This upright beam slides in a carriage and carries a gun bar at its foot. Heights are from the bar's axis, positions from the column's centre.

- Foot block: against the lower end at 42; four M5 on 42 (across) x 46 mm.
- Rails, 15 mm wide: one each side, seats 54 mm apart, heights 112 to 602, M3 every 40 mm.
- Rack, 25 mm wide: front, 30 mm ahead of centre; six M4 every 100 mm from 95.
- End stops, 30 mm high: right at 91, left at 622; they take the buffers' blows. Each has two M5 in the side, 16 mm apart in height and 12 mm ahead of centre, and three M3 in the front, every 9 mm in height and 24 mm out from centre.
- Tilt drive: left, four M6 on 24 x 16 mm at 655.
- Cable saddles: back, M4 pairs 47 mm apart at 70, 250 and 430.
- Belt guard: left, one M5 at 60.
- Cable chain's bracket: right, two M5 24 mm apart at 619.
- Switch targets: right, M4 screws at 142.5 and 570.5, 23 mm behind centre.

Braking puts 245 N sideways on the bar, up to 492 mm below the lower guide. The column is lifted, so keep it light. 60 a year.

A light beam with the same section all along suits an extrusion: 6063-T6, 56 x 60 mm, hollow, sawn to 633 mm, about 2.6 kg.

Metal stays where screws need it. The sides are 7 mm thick for the rails, the front 8 mm for the rack, and the corners are solid for the foot block's and saddles' threads.

The sideways load gives 245 x 0.492 = 120 N m. With a section modulus near 21,900 mm³ that is 5.5 MPa, and the foot moves about 0.2 mm.

An extruded face is not true enough for rails, so their seats are milled 1 mm deep, 54 mm apart. Each is 0.2 mm wider than its rail, which lies against one edge. A groove of the same depth crosses the side at each end stop, so its shoulder takes the blow, and the screws only keep the stop from tipping. Holes are drilled and tapped in a jig.

The model, in build123d:

```python
"""Column."""

import math
from collections import namedtuple
from build123d import *

RIGHT, LEFT, BACK, FRONT, UP, DOWN = (1, 0, 0), (-1, 0, 0), (0, 1, 0), (0, -1, 0), (0, 0, 1), (0, 0, -1)
SIDES = (-1, 1)
SLIP = 0.04  # each end stop's groove is this much higher than the stop
BEAM_TOP = 1260
PAD = (76, 100, 25)
SEAT_PLAY = 0.2  # beside a rail, away from the edge it lies against
Rail = namedtuple("Rail", "w h waist pitch screw hole head sink top gap block_w block_l steel_l holes deep")
RAIL_15 = Rail(15, 10, 12.6, 40, 3, 3.5, 6, 4.5, 16, 4, 32, 42.1, 26.7, (20, 25), 4)
SLIDER_TOP = 72
Y_MODULE_Z = BEAM_TOP + PAD[2]
SHOE = (84, 80, 27)  # a spacer below the carriage; only its height counts here
X_MODULE_Z = Y_MODULE_Z + SLIDER_TOP + SHOE[2]
COLUMN_W = 56
COLUMN_D = 60
COLUMN_WALL, Z_SEAT_X = 7, COLUMN_W / 2 - 1  # milled seats for the rails and stops
Z_SWITCH_Y, Z_SWITCHES = 23, (20, 91)
Z_RANGE = (-150, 200)
BAR_Z = 1130
CARRIAGE_Z = X_MODULE_Z + SLIDER_TOP - BAR_Z  # the carriage's origin, seen from the column
COLUMN_Z = (42, 675)
COLUMN_PORTS = (42, 46)
RACK_Z = 45
RACK_SCREWS = [RACK_Z + 50 + 100 * k for k in range(6)]
Z_RAIL_Z, Z_RAIL_L = 357, 490
Z_STOP_H, Z_STOPS = 30, {1: 91, -1: 622}  # by side
Z_STOP_SCREWS = [(24, z) for z in (-9, 0, 9)]
Z_STOP_BOLTS = [(-12, z) for z in (-8, 8)]
Z_OVERRUN = 3.5
Z_TARGETS = [CARRIAGE_Z + z - end - math.copysign(Z_OVERRUN, end) for z, end in zip(Z_SWITCHES, Z_RANGE[::-1])]
HEAD_SCREW_Z, HEAD_HOLES = 655, (24, 16)
GUARD_SCREW_Z = 60
ANCHOR_SCREWS = [(-12, 619), (12, 619)]
SADDLE_HOLES = (47, 0)
SADDLE_Z = (70, 250, 430)


def facing(point, way, x_dir=None):
    """The place at a point whose z looks that way."""
    return Plane(origin=point, x_dir=x_dir, z_dir=way).location


def pattern(pitches, centre=(0, 0)):
    """The corners of a rectangle of holes; a pitch of 0 makes it a pair."""
    return sorted({(centre[0] + a * pitches[0] / 2, centre[1] + b * pitches[1] / 2) for a in SIDES for b in SIDES})


def at_x(x, points):
    return [(x, y, z) for y, z in points]


def at_y(y, points):
    return [(x, y, z) for x, z in points]


def at_z(z, points):
    return [(x, y, z) for x, y in points]


def about(size, middle=0):
    return middle - size / 2, middle + size / 2


def block(x, y, z, mode=Mode.ADD):
    """A box between two x, two y and two z."""
    with Locations((sum(x) / 2, sum(y) / 2, sum(z) / 2)):
        Box(abs(x[1] - x[0]), abs(y[1] - y[0]), abs(z[1] - z[0]), mode=mode)


def boss(d, length, points, way=UP, mode=Mode.ADD):
    with Locations(*[facing(p, way) for p in points]):
        Cylinder(d / 2, length, align=(Align.CENTER, Align.CENTER, Align.MIN), mode=mode)


def drill(d, depth, points, way=DOWN):
    boss(d, depth, points, way, Mode.SUBTRACT)


def rail_holes(rail, length, middle=0):
    count = int((length - 14) // rail.pitch) + 1
    return [middle + rail.pitch * (k - (count - 1) / 2) for k in range(count)]


def column_section():
    with BuildSketch() as section:
        Rectangle(COLUMN_W, COLUMN_D)
        with Locations((0, 2)):
            Rectangle(30, COLUMN_D - 12, mode=Mode.SUBTRACT)
        Rectangle(COLUMN_W - 2 * COLUMN_WALL, 34, mode=Mode.SUBTRACT)
        with Locations(*[(s * 17, -COLUMN_D / 2) for s in SIDES]):  # a flute each side of the rack
            Rectangle(3, 3, mode=Mode.SUBTRACT)
        fillet(section.vertices(), 0.6)
    return section.sketch


side, back = COLUMN_W / 2, COLUMN_D / 2
with BuildPart() as column:
    extrude(Plane.XY.offset(COLUMN_Z[0]) * column_section(), COLUMN_Z[1] - COLUMN_Z[0], dir=UP)
    drill(5, 17, at_z(COLUMN_Z[0], pattern(COLUMN_PORTS)), UP)
    drill(4, 8, [(0, -back, z) for z in RACK_SCREWS], BACK)
    for s in SIDES:
        block((s * Z_SEAT_X, s * side), about(RAIL_15.w + SEAT_PLAY, SEAT_PLAY / 2), COLUMN_Z, Mode.SUBTRACT)
        block((s * Z_SEAT_X, s * side), about(COLUMN_D), about(Z_STOP_H + SLIP, Z_STOPS[s]), Mode.SUBTRACT)
        drill(5, COLUMN_WALL, [(s * side, y, Z_STOPS[s] + z) for y, z in Z_STOP_BOLTS], (-s, 0, 0))
        drill(3, COLUMN_WALL, [(s * side, 0, z) for z in rail_holes(RAIL_15, Z_RAIL_L, Z_RAIL_Z)], (-s, 0, 0))
        drill(3, 9, [(s * x, -back, Z_STOPS[s] + z) for x, z in Z_STOP_SCREWS], BACK)
    drill(6, COLUMN_WALL, at_x(-side, pattern(HEAD_HOLES, (0, HEAD_SCREW_Z))), RIGHT)
    drill(5, COLUMN_WALL, [(-side, 0, GUARD_SCREW_Z)], RIGHT)
    drill(5, COLUMN_WALL, at_x(side, ANCHOR_SCREWS), LEFT)
    drill(4, 11, [(side, Z_SWITCH_Y, z) for z in Z_TARGETS], LEFT)
    drill(4, 10, [p for z in SADDLE_Z for p in at_y(back, pattern(SADDLE_HOLES, (0, z)))], FRONT)

result = column.part
```
